This link joins a welding robot's shoulder to its elbow; 400 a year.

Datum: the shoulder axis, in the plane of both reducers' output faces. x runs to the elbow axis at 730 mm, y ahead, and the drives lie at plus z. The shoulder output is 182 mm across, with nine M12 threads at 72 mm radius and three at 49. The elbow output is 135 mm across, with six M10 at 52 mm and three at 33. Each output has a 12 mm pin hole, the shoulder's at 72 mm radius and 66° from x, the elbow's at 52 mm and 120°. Each reducer is greased through the link, by a bore in the middle of its output, 26 and 22 mm wide. Peak torques are 2,690 and 1,029 N m.

A 34 mm cable conduit runs along the link, entering and leaving on the side away from the drives. A 16 mm welding cable and two 8 mm lines are clipped to the outside of that side. Fixed 40 mm buffers end the travel. The shoulder's two stand at 152 mm radius, z = 12 to 48, and strike with their middles at −31° and 11° from x. The elbow's stands at 130 mm radius, z = 6 to 42, and strikes with its middle at −93° and 147°. With each axis at zero, a 6 mm gauge pin from the drive's housing enters the link on the same radius, at −10° for the shoulder and 164.7° for the elbow.

Keep it light: the shoulder motor lifts it. Spatter falls on it.

The link must be light, stiff in twist and hollow for the conduit. A cored A356-T6 sand casting gives all three, without die-casting tools for 400 a year.

It is a closed, rounded box with 8 mm walls, about 180 × 100 mm at mid-length. Two scooped mouths on the outer side let the conduit in and out, and also hold the core in the mould. The lower mouth opens the box. Counting only the two side walls there, about 8 × 80 mm and 210 mm apart, the peak torque gives 2,690/0.21/640 = 20 MPa.

Each hub has a 5 mm deep recess that centres it on the output, and a pin hole that fixes its angle. The bolts' heads are sunk in three pockets per hub, over 21 mm of metal. A 4 mm steel plate in each pocket spreads their load, for bare heads would crush the casting. Both hubs are machined in one holding, so the axes stay parallel.

Three cast dogs meet the buffers. The wall behind them is thickened, and their roots have 4 mm fillets.

CAD program (CadQuery, mm):

```python
"""Lower arm."""

import math
import cadquery as cq

ARM_L = 730
TRAVEL = {"J3": (-155, 81)}
DRAFT = 1.5
STOCK = 3  # left on the faces of castings that are machined
LEAD_IN = 0.5
PITCH = {5: 0.8}
TAP_DRILL = {5: 4.2}
CLEAR = {10: 11, 12: 13.5}
THREAD_DEPTH = 2.5  # diameters, in a blind hole
DRILL_PAST = 3  # pitches
GLAND_DEPTH = 2
PLUG_D = 10
PLUG_PITCH = 1
PLUG_THREAD = 12
REAMING = 0.2  # left in a hole by the drill before the reamer
ZERO_PIN = 6
ZERO_DEPTH = 10


def pos(x, y, z=0):
    return cq.Location((x, y, z))


def rot_z(angle):
    return cq.Location((0, 0, 0), (0, 0, 1), angle)


DOWN = cq.Location((0, 0, 0), (1, 0, 0), 180)


def polar(radius, angle):
    return radius * math.cos(math.radians(angle)), radius * math.sin(math.radians(angle))


def on(frame, places):
    return [frame * place for place in places]


def oblong(width, height, radius, x=0, y=0):
    """The four corner circles of a rounded rectangle."""
    return [(x + a * (width / 2 - radius), y + b * (height / 2 - radius), radius) for a, b in ((1, 1), (-1, 1), (-1, -1), (1, -1))]


def clusters(first, spots):
    """Three groups of bolts, one between each two cranks of a cycloidal reducer."""
    return [pos(*polar(radius, first + turn + angle)) for turn in (0, 120, 240) for radius, angle in spots]


J2_BOLT_SPOTS, J3_BOLT_SPOTS = [(72, -17), (72, 0), (72, 17), (49, 0)], [(52, -11), (52, 11), (33, 0)]
J2_BOLT_TURN, J3_BOLT_TURN = 6, 60
J2_SEAT, J3_SEAT = 48, 42
J2_OUTPUT, J3_OUTPUT = 182, 135
J2_BOLT, J3_BOLT = 12, 10
RV_PILOT = 5  # depth of the recess that centres an output flange
DIAMOND_SHANK = 14
DIAMOND_SHANK_L = 12
DIAMOND_HOLE = (13.5, DIAMOND_SHANK, DIAMOND_SHANK_L)  # drill, reamer and depth: blind, so that no pin drops through
DRILL_POINT = 0.3  # of a 118 degree drill, in diameters
DRAIN_D = 8
STOP_D = 40
STOP_OVER = 2
DOG_GAP, DOG_FILLET, J2_DOG_SPREAD = 22, 4, 15  # DOG_GAP: from a dog's top to the fixed end of its buffer
J2_DOG_R, J2_DOG_TURN, J3_DOG_R, J3_STOP_TURN = 152, 100, 130, 26  # degrees from ahead toward up


def stop_angles(radius, dog, ends):
    past = STOP_OVER + math.degrees(2 * math.asin(STOP_D / 2 / radius))
    return dog + max(ends) + past, dog + min(ends) - past


J3_DOG_TURNS = stop_angles(J3_DOG_R, J3_STOP_TURN, [-q for q in TRAVEL["J3"]])
ARM_WALL, ARM_MID, ARM_HUB_Z = 8, -22, -38
ARM_FULLNESS = (4.5, 3.8)  # above and below the parting: 2 an ellipse, 6 nearly square
J2_HUB_R, J3_HUB_R = 136, 110
ARM = [  # along, rear, front, outer face, inner face
    (x, rear, front, outer, 1) for x, rear, front, outer in (
        (-J2_HUB_R, -J2_HUB_R, J2_HUB_R, -54), (70, -137, 121, -66), (160, -137, 92, -86), (260, -134, 70, -98), (400, -127, 53, -100), (510, -118, 50, -98),
        (590, -112, 57, -88), (660, -110, 86, -70), (ARM_L + J3_HUB_R, -J3_HUB_R, J3_HUB_R, -54))]
MOUTHS = [[(0, 0, 118), (208, -24, 46)], [(612, -22, 45), (ARM_L, 0, 93)]]  # scoops by which the harness enters and leaves
POCKET_Z = -21
POCKET_R = 13
DOG_ROOT, DOG_BED = -13, oblong(140, 300, 20, 150)  # the wall is solid to here under the dogs, from side to side under that of J2
J2_INLET_TURN, INLET_SPOT, HUB_RECESS, HUB_WELL = rot_z(J2_BOLT_TURN + 180), (22, 3), 37, (28, 12)
ARM_INLETS = [J2_INLET_TURN * pos(74, 0, ARM_HUB_Z + INLET_SPOT[1]) * DOWN, pos(ARM_L, 0, ARM_HUB_Z) * DOWN]
INLET_DEPTHS = (17, -ARM_HUB_Z)
GREASE_WAY = J2_INLET_TURN * pos(HUB_WELL[0] / 2, 0, -5.5) * cq.Location((0, 0, 0), (0, 1, 0), -74)
GREASE_WAY_D, GREASE_WAY_L = 5, 62
ARM_DOGS = [rot_z(90 - J2_DOG_TURN) * pos(J2_DOG_R, 0), *(pos(ARM_L, 0) * pos(*polar(J3_DOG_R, 90 - turn)) for turn in J3_DOG_TURNS)]
DOG_TOPS = [dog * pos(0, 0, seat - DOG_GAP) for dog, seat in zip(ARM_DOGS, (J2_SEAT, J3_SEAT, J3_SEAT))]
DOG_SHAPES = [[(0, way * J2_DOG_SPREAD, STOP_D / 2) for way in (-1, 1)], [(0, 0, STOP_D / 2)], [(0, 0, STOP_D / 2)]]
ARM_SADDLES = [pos(x, y, -104) * DOWN * rot_z(90) for x, y in ((290, -22), (515, -14))]
ARM_TIES = [pos(x, y, 4) for x, y in ((140, -80), (150, 44), (222, -48), (222, 0), (586, -40), (586, -4))]  # for cable ties; they also hold the casting on the machine
SADDLE_SPAN, LOOM_SPAN = 46, 62
LOOM_SADDLES = [pos(*spot) * DOWN * rot_z(90) for spot in ((186, -24, -14), (600, -22, ARM_HUB_Z - 1))]


def section(x, y0, y1, z0, z1, slope):
    """The outline across X at x: y0 to y1 wide at the parting, z0 to z1 high. Both halves lean in from the parting by slope, the draft."""
    y, half, edges = (y0 + y1) / 2, (y1 - y0) / 2, []
    for high, power in zip((z1 - ARM_MID, z0 - ARM_MID), ARM_FULLNESS):
        lean = min(slope * abs(high), 0.6 * half)
        turns = [k * math.pi / 400 for k in range(401)]
        rise = [abs(math.sin(t)) ** (2 / power) if 0 < k < 400 else 0 for k, t in enumerate(turns)]
        fine = [
            cq.Vector(x, y + (half - lean * r) * math.copysign(abs(math.cos(t)) ** (2 / power), math.cos(t)), ARM_MID + high * r)
            for t, r in zip(turns, rise)]
        run = [0]
        for a, b in zip(fine, fine[1:]):
            run.append(run[-1] + (b - a).Length)
        points = [fine[0]]
        for k in range(1, 12):
            s = run[-1] * k / 12
            i = sum(r <= s for r in run) - 1
            points.append(fine[i] + (fine[i + 1] - fine[i]) * ((s - run[i]) / (run[i + 1] - run[i])))
        points.append(fine[-1])
        ways = [cq.Vector(0, -lean, way * high).normalized() * (run[-1] / 12) for way in (1, -1)]
        edges.append(cq.Edge.makeSpline(points, tangents=ways, parameters=list(range(13)), scale=False))
    return cq.Wire.assembleEdges(edges)


def rounded(s, depth):
    """Rows that close the end s over depth: a barrel about z, which narrows at its tip, for draft."""
    x, y0, y1, z0, z1 = s
    y, out = (y0 + y1) / 2, []
    for f in (0.12, 0.2, 0.3, 0.4, 0.5, 0.6, 0.7, 0.8, 0.87, 0.93, 0.97, 0.99, 1):
        fz = 1 - (1 - f) ** 4 * 1.3
        out.append((x + depth * (1 - math.sqrt(1 - f * f)), y + (y0 - y) * f, y + (y1 - y) * f, ARM_MID + (z0 - ARM_MID) * fz, ARM_MID + (z1 - ARM_MID) * fz))
    return out


def even(rows):
    """Rows at even steps, on curves that pass through the given ones and never overshoot them: a loft through uneven sections bulges."""
    steps = [math.hypot(b[0] - a[0], max(abs(v - u) for u, v in zip(a[1:], b[1:]))) for a, b in zip(rows, rows[1:])]
    rates = [[(v - u) / h for u, v in zip(a, b)] for a, b, h in zip(rows, rows[1:], steps)]
    slopes = [rates[0], *([2 * p * q / (p + q) if p * q > 0 else 0 for p, q in zip(a, b)] for a, b in zip(rates, rates[1:])), rates[-1]]
    out, count = [], min(max(round(sum(steps) / 15), 20), 40)
    for i in range(count):
        s, k = i * sum(steps) / (count - 1), 0
        while k < len(steps) - 1 and s > steps[k]:
            s, k = s - steps[k], k + 1
        t, h = s / steps[k], steps[k]
        out.append(tuple(
            (1 + 2 * t) * (1 - t) ** 2 * a + t * (1 - t) ** 2 * h * p + t * t * (3 - 2 * t) * b + t * t * (t - 1) * h * q
            for a, b, p, q in zip(rows[k], rows[k + 1], slopes[k], slopes[k + 1])))
    return out


def laid(rows, wall):
    if wall:
        def slope(k, i):
            a, b = rows[max(k - 1, 0)], rows[min(k + 1, len(rows) - 1)]
            return (b[i] - a[i]) / (b[0] - a[0])

        rows = [(r[0], *(r[i] + wall * math.hypot(1, slope(k, i)) * (1 if i % 2 else -1) for i in range(1, 5))) for k, r in enumerate(rows)]
    first, last = rows[0], rows[-1]
    start = rounded((first[0] + wall, *first[1:]), J2_HUB_R - wall)
    end = rounded((last[0] - wall, *last[1:]), wall - J3_HUB_R)
    return even(start + rows[1:-1] + end[::-1])


def body(rows, wall=0):
    """A smooth solid along X through rows (x, y0, y1, z0, z1), closed round at both ends. With wall: the room inside."""
    rows = laid(rows, wall)
    near = [(rows[max(k - 1, 0)], rows[min(k + 1, len(rows) - 1)]) for k in range(len(rows))]
    steep = [min(math.hypot(1, max(abs(b[1] - a[1]), abs(b[2] - a[2])) / (b[0] - a[0])), 4) for a, b in near]
    return cq.Workplane(obj=cq.Solid.makeLoft([section(*r, math.tan(math.radians(DRAFT)) * s) for r, s in zip(rows, steep)]))


def tangents(circles, inset=0):
    """The arcs of an outline that runs anticlockwise round circles (x, y, radius): x, y, radius, first angle, sweep."""
    ways = [math.atan2(b[1] - a[1], b[0] - a[0]) - math.acos((a[2] - b[2]) / math.dist(a[:2], b[:2])) for a, b in zip(circles, [*circles[1:], circles[0]])]
    return [(x, y, r - inset, ways[k - 1], (ways[k] - ways[k - 1]) % math.tau) for k, (x, y, r) in enumerate(circles)]


def outline(circles, z, inset=0):
    path = cq.Workplane("XY", origin=(0, 0, z))
    if len(circles) == 1:
        x, y, r = circles[0]
        return path.moveTo(x, y).circle(r - inset)
    for k, (x, y, r, a, sweep) in enumerate(tangents(circles, inset)):
        start, middle, end = [(x + r * math.cos(a + sweep * t), y + r * math.sin(a + sweep * t)) for t in (0, 0.5, 1)]
        path = path.lineTo(*start) if k else path.moveTo(*start)
        path = path.threePointArc(middle, end)
    return path.close()


def prism(circles, low, high):
    return outline(circles, low).extrude(high - low)


def pad(circles, root, tip, edge=0, inset=0):
    """A cast block that has the outline at its tip, widens toward its root by the draft, and has the tip's edge rounded."""
    spread = abs(tip - root) * math.tan(math.radians(DRAFT))
    ends = [outline(circles, root, inset - spread).val(), outline(circles, tip, inset).val()]
    block = cq.Workplane(obj=cq.Solid.makeLoft(ends, True))
    return block.faces(">Z" if tip > root else "<Z").edges().fillet(edge) if edge else block


def turned(profile):
    """A solid of revolution about z, through corners (radius, height)."""
    return cq.Workplane("XZ").polyline(profile).close().revolve(360, (0, 0, 0), (0, 1, 0))


def bored(*steps, lead=0):
    """A stepped bore below a face: (diameter, depth) from the mouth down. It clears the stock over the face too."""
    mouth = steps[0][0] / 2
    profile, top = [(0, 2 * STOCK), (mouth + lead, 2 * STOCK), *([(mouth + lead, 0), (mouth, -lead)] if lead else [])], None
    for d, depth in steps:
        if top:
            profile.append((d / 2, -top))
        profile.append((d / 2, -depth))
        top = depth
    return turned([*profile, (0, -top)])


def pin_hole(drill, d, depth):
    return turned([(0, 1), (d / 2, 1), (d / 2, -depth), (drill / 2, -depth), (0, -depth - DRILL_POINT * drill)])


def tapped(d, through=0):
    """A thread below a face, right through a wall or blind with its tap drill."""
    depth = through or THREAD_DEPTH * d
    r, end = TAP_DRILL[d] / 2, depth + DRILL_PAST * PITCH[d]
    return turned([(0, 1), (d / 2, 1), (d / 2, -depth), *([(0, -depth)] if through else [(r, -depth), (r, -end), (0, -end - r * math.tan(math.radians(20)))])])


def grease_port(depth):
    bore = (PLUG_D - PLUG_PITCH) / 2
    return turned([(0, 1), (PLUG_D / 2, 1), (PLUG_D / 2, -PLUG_THREAD), (bore, -PLUG_THREAD), (bore, -depth), (0, -depth)])


def drilled(d, depth):
    return cq.Workplane("XY", origin=(0, 0, -depth)).circle(d / 2).extrude(depth + 1)


def faced(circles, height=2 * STOCK):
    return prism(circles, 0, height)


def disc(d):
    return [(0, 0, d / 2)]


def placed(places, tool):
    return cq.Workplane("XY").newObject([tool.val().moved(place) for place in places])


def blend(part, place, solid, reach, radius):
    """Joins a solid, with a fillet where it meets the inner face of the arm, within reach of its place."""
    x, y, _ = place.toTuple()[0]
    foot = cq.selectors.BoxSelector((x - reach, y - reach, -10.5), (x + reach, y + reach, 5), boundingbox=True)
    return part.union(placed([place], solid)).edges(foot).fillet(radius)


def pair(span):
    return [pos(-span / 2, 0), pos(span / 2, 0)]


ARM_HUBS = [(pos(0, 0), J2_OUTPUT, J2_BOLT, J2_BOLT_SPOTS, J2_BOLT_TURN), (pos(ARM_L, 0), J3_OUTPUT, J3_BOLT, J3_BOLT_SPOTS, J3_BOLT_TURN)]


def hub_pin(spots, first):
    """The diamond pin that clocks an output flange"""
    return pos(*polar(spots[0][0], first + 60))


def bolt_pockets(spots, first):
    """The outlines of the three pockets that sink the heads of the output bolts."""
    corners = [spots[0], spots[-2], spots[-1]]
    return [[(*polar(radius + (1.5 if angle else 0), first + turn + angle), POCKET_R) for radius, angle in corners] for turn in (0, 120, 240)]


def arm_outside():
    arm = body(ARM)
    for hub, output, *_ in ARM_HUBS:
        arm = blend(arm, hub, pad(disc(output + 30), -15, RV_PILOT + STOCK, 2), output / 2 + 17, 3)
    lug = [(*polar(J3_DOG_R, 90 - J3_DOG_TURNS[0]), STOP_D / 2 + DOG_FILLET + 3), (*polar(J3_HUB_R - 22, 90 - J3_DOG_TURNS[0]), 30)]
    arm = arm.union(pad(lug, ARM_MID, RV_PILOT - 1, 2).translate((ARM_L, 0, 0)))
    arm = arm.union(pad(lug, ARM_MID, 2 * ARM_MID - RV_PILOT + 1, 10).translate((ARM_L, 0, 0)))
    for top, shape in zip(DOG_TOPS, DOG_SHAPES):
        height = top.toTuple()[0][2]
        arm = blend(arm, top, pad(shape, DOG_ROOT + 2 - height, 0, 2), STOP_D / 2 + shape[-1][1] + 2, DOG_FILLET)
    return arm.union(placed(ARM_SADDLES, pad(oblong(SADDLE_SPAN + 18, 20, 9), -16, STOCK, 2)))


def arm_core():
    """The hollow between the hubs and both scoops, which run out as core prints."""
    core = body(ARM, ARM_WALL).intersect(cq.Workplane("XY", origin=(114, -200, -150)).box(ARM_L - 200, 400, 200, centered=False))
    core = core.cut(prism(disc(2 * J2_HUB_R - 30), ARM_HUB_Z - 1, 50))
    core = core.cut(prism(disc(2 * J3_HUB_R - 34), ARM_HUB_Z - 1, 50).translate((ARM_L, 0, 0)))
    for mouth in MOUTHS:
        core = core.union(pad(mouth, ARM_HUB_Z, -125, inset=2))
    for saddle in LOOM_SADDLES:
        height = saddle.toTuple()[0][2]
        core = core.cut(placed([saddle], pad(oblong(LOOM_SPAN + 16, 16, 7), height + 2, STOCK - 1, 2)))
    core = core.cut(pad(DOG_BED, RV_PILOT, DOG_ROOT, 5))
    return core.cut(placed(ARM_DOGS[2:], pad(disc(STOP_D + 50), RV_PILOT, DOG_ROOT, 5)))


arm = arm_outside().cut(arm_core())
for hub, output, bolt, spots, first in ARM_HUBS:
    face = hub * pos(0, 0, RV_PILOT)
    arm = arm.cut(placed([face], faced(disc(output + 36))))
    arm = arm.cut(placed([face], bored((output, RV_PILOT), (HUB_RECESS, RV_PILOT + GLAND_DEPTH), lead=LEAD_IN)))
    arm = arm.cut(placed(on(hub, clusters(first, spots)), drilled(CLEAR[bolt], 45)))
    arm = arm.cut(placed([hub * hub_pin(spots, first)], pin_hole(*DIAMOND_HOLE)))
    for pocket in bolt_pockets(spots, first):
        arm = arm.cut(placed([hub], prism(pocket, ARM_HUB_Z - 2, POCKET_Z)))
arm = arm.cut(placed(ARM_TIES, drilled(DRAIN_D, 20)))
arm = arm.cut(placed(DOG_TOPS[::2], pin_hole(ZERO_PIN - REAMING, ZERO_PIN, ZERO_DEPTH)))
arm = arm.cut(bored(HUB_WELL))
arm = arm.cut(placed(ARM_INLETS[:1], faced(disc(INLET_SPOT[0]))))
arm = arm.cut(placed([GREASE_WAY], drilled(GREASE_WAY_D, GREASE_WAY_L)))
for inlet, depth in zip(ARM_INLETS, INLET_DEPTHS):
    arm = arm.cut(placed([inlet], grease_port(depth)))
arm = arm.cut(placed(ARM_SADDLES, faced(oblong(SADDLE_SPAN + 34, 36, 10))))
arm = arm.cut(placed([saddle * end for saddle in ARM_SADDLES for end in pair(SADDLE_SPAN)], tapped(5, 24)))
arm = arm.cut(placed(LOOM_SADDLES, faced(oblong(LOOM_SPAN + 20, 24, 6))))
arm = arm.cut(placed(on(LOOM_SADDLES[0], pair(LOOM_SPAN)), tapped(5, 17)))
arm = arm.cut(placed(on(LOOM_SADDLES[1], pair(LOOM_SPAN)), tapped(5)))

result = arm
```
